Oil is let out of the radiator here, at the outer end of its level bottom header. The nipple must join, for good and oil-tight, a flat steel cover, 85 mm across and 4 mm thick, over a central hole of 28 mm. A G 1/2 plug to DIN 908, with a collar 26 mm across and 4 mm high, closes it on a copper ring of 21 x 26 x 1.5 mm. This end is exposed when the radiator is slung and shipped, so the plug's head must lie protected. A wrench must be able to hold the nipple while the plug is turned. Test pressure is 2.5 bar; 1,000 are needed yearly.

To protect the plug I sink it into the bore. The ring seat lies 10 mm deep, so with 1.5 mm of ring and 4 mm of collar the head ends 4.5 mm below the mouth, and a knock lands on the nipple instead.

It is turned from S235 bar, which welds to the cover. A 27.8 mm pilot centres it in the 28 mm hole. The body is 50 mm across and 34 mm long, and a 41 mm nose stands 8 mm in front. A cone at the mouth, 30 mm wide, guides the ring into its 26.4 mm seat, and 16 mm of G 1/2 thread follows.

For the wrench, 24 round grooves are milled along the front 12 mm of the body. They are 1.5 mm deep and leave ribs between them. They give grip at any angle, so the nipple needn't be turned to a set position before welding.

The model, in CadQuery:

```python
"""Drain nipple."""

import math
import cadquery as cq

PILOT_D = 27.8
PILOT_L = 3
PLUG_D = 20.955
PLUG_CORE = 19.15
RING_SEAT_D = 26.4
LEAD_D = 30
LEAD_ANGLE = 30
PLUG_THREAD = 16
DRAIN_D, DRAIN_L, NOSE_D, NOSE_L, DRAIN_DEPTH = 50, 34, 41, 8, 10
RIBS, RIB_D, RIB_L, RIB_R = 24, 4, 12, 25.5
CHAMFER = 1


def port_profile(seat):
    """Radius and height of a plug's lead-in and ring seat, from the mouth inward."""
    lead = (LEAD_D - RING_SEAT_D) / 2 / math.tan(math.radians(LEAD_ANGLE))
    return [(LEAD_D / 2, 0), (RING_SEAT_D / 2, -lead), (RING_SEAT_D / 2, -seat)]


def socket_body(d, length, seat):
    """Round bar with a pilot, bored and tapped G 1/2 under a ring seat of that depth."""
    tapped, end = -seat - PLUG_THREAD, -length - PILOT_L
    pilot = cq.Workplane("XY").circle(PILOT_D / 2).extrude(-PILOT_L)
    bore = (
        cq.Workplane("XZ", origin=(0, 0, length))
        .polyline([(0, 0), *port_profile(seat), (PLUG_D / 2, -seat), (PLUG_D / 2, tapped),
                   (PLUG_CORE / 2, tapped), (PLUG_CORE / 2, end), (0, end)])
        .close()
        .revolve(360, (0, 0, 0), (0, 1, 0))
    )
    return cq.Workplane("XY").circle(d / 2).extrude(length).union(pilot).cut(bore)


body = socket_body(NOSE_D, DRAIN_L + NOSE_L, DRAIN_DEPTH)  # the plug sits inside the bore
nipple = (
    cq.Workplane("XY")
    .circle(DRAIN_D / 2)
    .extrude(DRAIN_L)
    .faces(">Z").edges().chamfer(CHAMFER)
    .faces(">Z").workplane().hole(LEAD_D)
    .union(body)
    .faces(">Z").edges(cq.selectors.RadiusNthSelector(-1)).chamfer(CHAMFER)
)
ribs = (  # ribs for a wrench that holds against the plug
    cq.Workplane("XY", origin=(0, 0, DRAIN_L))
    .polarArray(RIB_R, 0, 360, RIBS)
    .circle(RIB_D / 2)
    .extrude(-RIB_L)
)

result = nipple.cut(ribs)
```
